- The neck, heel and head of a ukulele, held in the left hand; 50,000 a year.
- Datum: joint with the body, at the top's face.
- Body: upright pad, 40 mm deep. Its notch takes a key 22 mm wide narrowing to 16, 28 deep and 3 long. A 3.5 × 13 screw enters 35.2 mm behind the face, its tip leaning 10° toward the back.
- Fretboard, bonded on the front: 43 mm wide at the joint, 35 mm at 173 mm. Two 2.5 mm pegs, 2 mm long, at 45 and 165 mm. A tongue, 27 wide, 2.5 thick and 22 long, runs onto the head.
- Head: its face falls back 10° from 179 mm and carries a 2 mm veneer. Posts 34.5 and 73 mm along it, 14.5 mm either side, in 8 mm bushings. Tuner plates lie 13 mm behind the veneer's face, with 2.2 mm screws 14 mm beyond and 8 mm before each post.
- Load: 180 N of string pull for years.
- Must not warp with humidity.

Humidity rules out solid wood, so this is an ABS injection moulding. A solid section would sink and cool slowly. I core it from the front to 2.5 mm walls with 1.25 mm ribs, and the bonded fretboard closes it into a box.

The mould opens square to the head, so the post holes need no slides, and the ribs lean with that draw. Only the heel's screw pilot needs one.

The shaft is 15 mm deep near the nut and 19 mm near the heel. The lengthwise rib stops before the heel, where it would become very deep.

With the veneer, an 11 mm head gives the 13 mm that the tuners need. Bosses of 11.5 mm leave 1.75 mm round each bushing, and ribs tie them to the screw bosses. A step in the throat's ribs takes the tongue and places the frets lengthwise. Notches 2.6 mm wide centre the pegs.

The model, in FreeCAD:

```python
"""Neck."""

import FreeCAD as App
import Part
from FreeCAD import Vector
from math import atan2, cos, degrees, radians, sin, tan

SCALE = 346
ZERO_FRET = -SCALE / 2
WALL, RIB, ROOT_R = 2.5, 1.25, 0.7
DRAFT = 1.5
RIB_DRAFT = 0.5
PIN_DRAFT = 0.6
CHAMFER = 0.3
SHELL_WALL = 3
NUT_WIDTH, HEEL_WIDTH = 35, 43
NUT_X = ZERO_FRET - 6  # back of the nut, where the head breaks away
OVAL = 0.55  # fullness of an elliptic section
SHOULDER_ROWS = [(-214, 43, 29), (-206, 35, 25), (-198, 28.5, 21), (-188, 22, 17), (-179, 18.5, 15)]  # x, half, depth
SHAFT_ROWS = [(-168, 15), (-156, 15.5), (-143, 16), (-118, 17), (-93, 18), (-68, 19)]  # x, depth
HEEL_ROWS = [(-50, 20.5, 0.5), (-39, 23, 0.4), (-30, 27.5, 0.3), (-23.5, 33.5, 0.2),
             (-18.5, 41, 0.15), (-12.5, 51, 0.15), (-5, 58, 0.15), (6, 60, 0.15)]  # x, depth, fullness
HEEL_HEIGHT = 40  # where the flat cap cuts the rows off
CROSS_RIBS, THROAT_RIBS = range(-165, -30, 30), (-12.5, -6, 6, 12.5)
KEY_WIDE, KEY_NARROW, KEY_HEIGHT, KEY_CORNER = 22, 16, 28, 4
NECK_SEAT_X = 4.2
NECK_SEAT_Z = 34.5
HEEL_BOSS, HEEL_BOSS_Z, HEEL_BOSS_LENGTH = 7.2, 35.5, 12
HEAD_CORNERS = [(-116, 0, 10), (-101, 15.5, 25), (-97, 33.5, 2), (-47, 23, 130)]
HEAD_RUN_OUT, HEAD_EDGE, SHOULDER_EDGE = (-13, 29.5, 0), 1.5, 1.3
BLEND_X, BLEND_R = -20, 80  # where the back of the head sweeps into the neck
POST_XS, POST_Y = (-34.5, -73), 14.5
HEAD_ANGLE, HEAD_THICK = 10, 11
POST_BOSS, SCREW_BOSS, BOSS_TIE, BUSHING_HOLE = 11.5, 4.8, 3, 8
VENEER_SHOULDER = [(-20, 28, 1), (-9, 21, 50), (0, 18.3, 0)]
TONGUE_LENGTH, TONGUE_WIDTH = 22, 27
PEG_XS, PEG_D, PEG_LENGTH, PEG_PLAY = (CROSS_RIBS[0], CROSS_RIBS[-1]), 2.5, 2, 0.1
PLATE_SCREW_XS = (-14, 8)
HEEL_PILOT = (2.9, 14)
PLATE_PILOT = (1.8, HEAD_THICK)
FAR = 600  # longer than the instrument
FRONT = App.Placement(Vector(0, 0, 0), Vector(1, 0, 0), 180)  # Z out of the top
HEAD = App.Placement(Vector(NUT_X, 0, 0), Vector(0, 1, 0), HEAD_ANGLE)  # Z from the head's face to its back
END_WALL = App.Rotation(Vector(1, 1, 1), 120)  # where the heel meets the shell
NECK_SEAT = App.Placement(
    Vector(NECK_SEAT_X, 0, NECK_SEAT_Z), Vector(0, 1, 0), 90 + HEAD_ANGLE
)  # leans toward the open rim
GATE_LAND = App.Placement(
    Vector(SHELL_WALL - CHAMFER, 0, 0), Vector(0, 1, 0), HEAD_ANGLE
)  # on the end of the key, X outward
TUNERS = [(POST_XS[0], 1), (POST_XS[1], 1), (POST_XS[1], -1), (POST_XS[0], -1)]  # x and side: G, C, E, A
POSTS = [(x, side * POST_Y) for x, side in TUNERS]
PLATE_SCREWS = [(x + dx, y) for x, y in POSTS for dx in PLATE_SCREW_XS]


def fret_x(n):
    return ZERO_FRET + SCALE * (1 - 2 ** (-n / 12))


def neck_half(x):
    return (HEEL_WIDTH + (NUT_WIDTH - HEEL_WIDTH) * x / ZERO_FRET) / 2


def at(x, y=0, z=0):
    return App.Placement(Vector(x, y, z), App.Rotation())


def placed(shape, place):
    shape.Placement = place * shape.Placement
    return shape


def beyond(place):
    """A huge block on the +X side of a place."""
    return placed(Part.makeBox(FAR, FAR, FAR, Vector(0, -FAR / 2, -FAR / 2)), place)


def both_sides(corners):
    """The corners of one half and their mirror images, anticlockwise."""
    return [(x, -y, r) for x, y, r in corners if y] + corners[::-1]


def outline(corners, inset=0, z=0):
    """The edges of a closed outline with rounded corners, given anticlockwise."""
    turns = []
    for a, (x, y, radius), b in zip(corners[-1:] + corners[:-1], corners, corners[1:] + corners[:1]):
        corner = Vector(x, y, z)
        come = (corner - Vector(a[0], a[1], z)).normalize()
        go = (Vector(b[0], b[1], z) - corner).normalize()
        left = Vector(-come.y, come.x, 0)
        side = 1.0 if left.dot(go) > 0 else -1.0  # -1 in a hollow corner
        slope = tan(come.getAngle(go) / 2)
        corner = corner + (left - come * (side * slope)) * inset
        if radius:
            radius = max(radius - side * inset, 0)
        start = corner - come * (radius * slope)
        end = corner + go * (radius * slope)
        middle = start + left * (side * radius) + (come - go).normalize() * radius
        turns.append((start, middle, end, radius))
    edges = []
    for (start, middle, end, radius), after in zip(turns, turns[1:] + turns[:1]):
        if radius:
            edges.append(Part.Arc(start, middle, end).toShape())
        edges.append(Part.makeLine(end, after[0]))
    return edges


def drafted(corners, height, draft, inset=0):
    """A symmetric block that narrows upward; it has its rounded corners at Z = 0 and starts just below."""
    low, high = [outline(both_sides(corners), inset + z * tan(radians(draft)), z) for z in (-1, height)]
    faces = [Part.Face(Part.Wire(low)), Part.Face(Part.Wire(high))]
    for a, b in zip(low, high):
        a1, a2 = a.valueAt(a.FirstParameter), a.valueAt(a.LastParameter)
        b1, b2 = b.valueAt(b.FirstParameter), b.valueAt(b.LastParameter)
        if isinstance(a.Curve, Part.Circle):
            angle = degrees(a.LastParameter - a.FirstParameter)
            faces.append(Part.makeLine(a1, b1).revolve(a.Curve.Center, a.Curve.Axis, angle))
        else:
            faces.append(Part.Face(Part.makePolygon([a1, a2, b2, b1, a1])))
    return Part.makeSolid(Part.makeShell(faces))


def end_block(corners, start, length):
    """A block that runs from the end wall toward -X."""
    face = Part.Face(Part.Wire(outline(corners)))
    return placed(face, App.Placement(start, END_WALL)).extrude(Vector(-length, 0, 0))


def pin(d, depth):
    """A drafted pin that narrows downward from Z = 0."""
    return Part.makeCone(d / 2, d / 2 - depth * tan(radians(PIN_DRAFT)), depth,
                         Vector(0, 0, 0), Vector(0, 0, -1))


def rib(length, width, height):
    """A drafted rib that widens upward from Z = 0."""
    sections = []
    for z in (0, height):
        grow = z * tan(radians(RIB_DRAFT))
        x, y = length / 2 + grow, width / 2 + grow
        sections.append(Part.makePolygon(
            [Vector(-x, -y, z), Vector(x, -y, z), Vector(x, y, z), Vector(-x, y, z), Vector(-x, -y, z)]
        ))
    return Part.makeLoft(sections, True, True)


def key_corners(grow=0):
    """The heel's tapered key; it runs on past the face."""
    wide, narrow, height = KEY_WIDE / 2 + grow, KEY_NARROW / 2 + grow, KEY_HEIGHT + grow
    radius = KEY_CORNER + grow
    return [(-wide, -1, 0), (wide, -1, 0), (narrow, height, radius), (-narrow, height, radius)]


def neck_sections(inset):
    """D-shaped sections from the head's shoulders to the heel, set in square to the skin."""
    rows = [(*row, OVAL) for row in SHOULDER_ROWS]
    rows += [(x, neck_half(x), depth, OVAL) for x, depth in SHAFT_ROWS]
    rows += [(x, neck_half(x), depth, fullness) for x, depth, fullness in HEEL_ROWS]
    sections, foot = [], -0.2  # they start just past the face, which trims them
    for a, (x, half, depth, fullness), b in zip(rows[:1] + rows, rows, rows[1:] + rows[-1:]):
        flare, rise = atan2(b[1] - a[1], b[0] - a[0]), atan2(b[2] - a[2], b[0] - a[0])
        wide, deep, crown = half - inset * cos(flare), depth - inset * cos(rise), fullness * half - 0.8 * inset
        side, level = wide - 0.04 * deep, (0.3 + fullness / 2) * deep
        poles = [
            Vector(x + inset * sin(rise), y, z)
            for y, z in [(wide, foot), (side, level), (crown, deep), (-crown, deep), (-side, level), (-wide, foot)]
        ]
        # both halves of the arch are one edge, so that the skin is one face
        arch = Part.BSplineCurve()
        arch.buildFromPolesMultsKnots(poles, [4, 2, 4], [0.0, 1.0, 2.0], False, 3)
        sections.append(Part.Wire([arch.toShape(), Part.makeLine(poles[-1], poles[0])]))
    return sections


def neck_form(inset=0):
    """The solid form of head, shaft and heel, or of the room inside them."""
    def on_head(x, z):
        return HEAD.multVec(Vector(x, HEEL_WIDTH, z))

    back, cap, tip = HEAD_THICK - inset, HEEL_HEIGHT - inset, HEAD_CORNERS[0][0]
    blend_r = BLEND_R + inset
    blend_centre = on_head(BLEND_X, back + blend_r)

    def on_blend(turn):
        angle = radians(turn - HEAD_ANGLE)
        return blend_centre + Vector(sin(angle), 0, -cos(angle)) * blend_r

    # the head's outline; it leaves the shaft alone
    plan = placed(drafted([*HEAD_CORNERS, HEAD_RUN_OUT], HEAD_THICK + 1, DRAFT, inset), HEAD)
    plan = plan.fuse(beyond(HEAD * at(HEAD_RUN_OUT[0] - 3)))
    # shoulders, shaft and heel; it leaves the head alone
    carving = Part.makeLoft(neck_sections(inset), True, False, False, 8)
    carving = carving.fuse(beyond(at(SHOULDER_ROWS[0][0] + 2 - FAR)))
    # side view
    points = [
        on_blend(25),
        Vector(on_blend(25).x, HEEL_WIDTH, cap),
        Vector(-inset, HEEL_WIDTH, cap),
        Vector(-inset, HEEL_WIDTH, 0),
        Vector(NUT_X, HEEL_WIDTH, 0),
        on_head(tip, 0),
        on_head(tip, back),
        on_head(BLEND_X, back),
    ]
    blend = Part.Arc(points[-1], on_blend(12.5), points[0]).toShape()
    side_view = Part.Face(Part.Wire(Part.makePolygon(points).Edges + [blend]))
    form = side_view.extrude(Vector(0, -2 * HEEL_WIDTH, 0)).common(plan)
    to_head = HEAD.inverse()
    rim = [
        e for e in form.Edges
        if abs(to_head.multVec(e.CenterOfMass).z - back) < 0.001
        and e.CenterOfMass.x < NUT_X + VENEER_SHOULDER[0][0]
    ]
    form = form.makeFillet(ROOT_R if inset else HEAD_EDGE, rim).common(carving)
    if not inset:  # the shoulders blend into the back and the sides of the head
        skin = next(
            f for f in form.Faces
            if isinstance(f.Surface, Part.BSplineSurface) and f.BoundBox.XLength > SCALE / 2
        )
        edges = [e for e in skin.Edges if e.CenterOfMass.z > WALL and e.CenterOfMass.x < fret_x(1)]
        form = form.makeFillet(SHOULDER_EDGE, edges)
    return form


def cross_rib(x):
    """Its place just above the neck's face; it leans as the mould opens."""
    return App.Placement(Vector(x, 0, -1), Vector(0, 1, 0), HEAD_ANGLE)


def neck_ribs():
    """Ribs and bosses inside the neck."""
    swell = HEAD_THICK * tan(radians(PIN_DRAFT))
    first, last = min(PLATE_SCREWS)[0], max(PLATE_SCREWS)[0]
    cross_ribs = [cross_rib(x) for x in CROSS_RIBS]
    head_ribs = [HEAD * at(x) for x in POST_XS]
    ribs = []
    # under the nut and the fretboard's tongue
    for y in THROAT_RIBS:
        throat = placed(rib(FAR, RIB, HEEL_HEIGHT), at(NUT_X, y, -1))
        ribs.append(throat.common(beyond(head_ribs[0])).cut(beyond(cross_ribs[0])))
    # spine, which ends before the deep heel
    spine = placed(rib(FAR, RIB, HEEL_HEIGHT), at(0, 0, -1))
    ribs.append(spine.cut(beyond(cross_ribs[-1])))
    for place in cross_ribs:
        ribs.append(placed(rib(RIB, HEEL_WIDTH, HEEL_HEIGHT), place))
    for places, d in ((POSTS, POST_BOSS), (PLATE_SCREWS, SCREW_BOSS)):
        for x, y in places:
            boss = Part.makeCone(d / 2, d / 2 + swell, HEAD_THICK)
            ribs.append(placed(boss, HEAD * at(x, y)))
    for place in head_ribs:
        ribs.append(placed(rib(RIB, 2 * POST_Y, HEAD_THICK), place))
    # ties between the bosses of each side
    for y in (POST_Y, -POST_Y):
        tie = rib(last - first, RIB, HEAD_THICK)
        ribs.append(placed(tie, HEAD * at((first + last) / 2, y)))
    for x, y in POSTS:
        tie = rib(SCREW_BOSS, BOSS_TIE, HEAD_THICK)
        ribs.append(placed(tie, HEAD * at(x + POST_BOSS / 2, y)))
    # for the neck screw, lying on the heel cap
    half, radius = HEEL_BOSS / 2, 0.4 * HEEL_BOSS
    narrow = half - HEEL_BOSS * tan(radians(DRAFT))
    heel_boss = [(-narrow, -half, radius), (narrow, -half, radius), (half, half, 0), (-half, half, 0)]
    ribs.append(end_block(heel_boss, Vector(0, 0, HEEL_BOSS_Z), HEEL_BOSS_LENGTH))
    return ribs[0].multiFuse(ribs[1:])


def post_holes():
    return [placed(pin(BUSHING_HOLE, HEAD_THICK), HEAD * at(x, y) * FRONT) for x, y in POSTS]


def tongue_seat():
    """The fretboard runs on under the veneer as a tongue, which closes the neck's box past the nut."""
    x, y = TONGUE_LENGTH + 1, TONGUE_WIDTH / 2
    seat = placed(drafted([(-x, y, 0), (x, y, 0)], WALL, DRAFT), HEAD)
    return seat.cut(beyond(at(NUT_X + WALL)))


room = neck_form(WALL).fuse(
    end_block(key_corners(-WALL), Vector(SHELL_WALL - WALL, 0, 0), 2 * WALL)
).cut(neck_ribs())
cells = []
for cell in room.Solids:
    if CROSS_RIBS[0] < cell.CenterOfMass.x < CROSS_RIBS[-1]:
        cell_edges = [e for e in cell.Edges if ROOT_R < e.CenterOfMass.z < HEEL_HEIGHT]
        cell = cell.makeFillet(ROOT_R, cell_edges)
    cells.append(cell)

key = end_block(key_corners(), Vector(SHELL_WALL, 0, 0), SHELL_WALL + 1)
key = key.cut(beyond(App.Placement(Vector(0, 0, 0), Vector(0, 1, 0), 90)))  # all that is below the face
key = key.cut(beyond(GATE_LAND))
neck = neck_form().fuse(key).removeSplitter().cut(cells)
for hole in [*post_holes(), placed(pin(*HEEL_PILOT), NECK_SEAT)]:
    neck = neck.cut(hole)
neck = neck.cut(tongue_seat())  # its step in the ribs places the frets lengthwise
for x in PEG_XS:  # notches for the fretboard's pegs
    half = (PEG_D + PEG_PLAY) / 2
    notch = drafted([(-PEG_D, half, 0), (PEG_D, half, 0)], 2 * PEG_LENGTH, PIN_DRAFT)
    neck = neck.cut(placed(notch, cross_rib(x)))
for x, y in PLATE_SCREWS:
    neck = neck.cut(placed(pin(*PLATE_PILOT), HEAD * at(x, y, HEAD_THICK)))

result = neck
Part.show(result)
```
